- The front one of two pistons that release a spindle's tool clamp by air. Lengths run rearward from its front face.
- Cylinder: 98 mm bore, hard anodised. The other joints in it are sealed with 3 mm O-rings, 92.5 mm inside; use the same.
- Air: 5 to 6 bar on the rear face, open air in front.
- Pusher: a 12 mm shank passes through the centre, and its 19 mm head bears on the front face and takes the thrust. Air must not leak along the shank; a 12.5 × 1.5 mm O-ring is available.
- Rear piston: its 19.85 mm stem presses on the rear face.
- Six return springs, 10 mm across, bear on the front face on an 80 mm circle, 690 N together at full stroke.
- Stroke 10 mm, ending against the cylinder's floor.
- At most 15 mm thick. 1,500 a year.

The air pushes on the whole disc, but during the stroke it is mainly the pusher's head in the middle that holds against it, so the disc bends like an umbrella. At 6 bar the load is 4.3 kN. Taken as clamped at the head's rim, a disc 11 mm thick sees at most about 90 MPa there. That suits 6061-T6, which is light and turns quickly; hard anodising protects the rim.

The outside is 97.85 mm, 0.15 mm under the bore. The O-ring groove lies in the middle of the rim, 4.15 mm wide with a 92.7 mm floor. That leaves 2.65 mm for a 3 mm cord, a squeeze of 12%.

The centre hole is 12.1 mm. A recess in the front face, 16 mm across and 1.15 mm deep, takes the small O-ring, which the pusher's head squeezes by 23%. Rim, groove and bore are turned in one chucking, so the seal runs true to the shank.

The part in OpenSCAD (millimetres):

```openscad
// Front piston.

$fn = 256;

SLIDE_PLAY = 0.1;
PISTON_D = 98;
PISTON_T = 11;
PISTON_PLAY = 0.15;
SEAL_GROOVE_W = 4.15;
SEAL_GROOVE_DEPTH = 2.65;
SMALL_SEAT = 1.15;
PUSHER_THREAD_D = 12;
BEVEL = 0.5;
EPS = 0.01;

module rod(d, z0, z1) {
    translate([0, 0, z0])
        cylinder(d = d, h = z1 - z0);
}

// Revolves a half section whose corners are [diameter, z].
module turned(corners) {
    rotate_extrude()
        polygon([for (c = corners) [c[0] / 2, c[1]]]);
}

// A rod with both round edges chamfered.
module bevelled_rod(d, z0, z1, size) {
    turned([
        [0, z0],
        [d - 2 * size, z0],
        [d, z0 + size],
        [d, z1 - size],
        [d - 2 * size, z1],
        [0, z1]
    ]);
}

module groove(outer, inner, z0, width) {
    turned([[inner, z0], [outer, z0], [outer, z0 + width], [inner, z0 + width]]);
}

module piston_seal_groove(middle) {
    groove(PISTON_D, PISTON_D - 2 * SEAL_GROOVE_DEPTH, middle - SEAL_GROOVE_W / 2, SEAL_GROOVE_W);
}

module piston() {
    difference() {
        bevelled_rod(PISTON_D - PISTON_PLAY, 0, PISTON_T, BEVEL);
        rod(PUSHER_THREAD_D + SLIDE_PLAY, -EPS, PISTON_T + EPS);
        rod(PUSHER_THREAD_D + 4, -EPS, SMALL_SEAT);
        piston_seal_groove(PISTON_T / 2);
    }
}

piston();
```
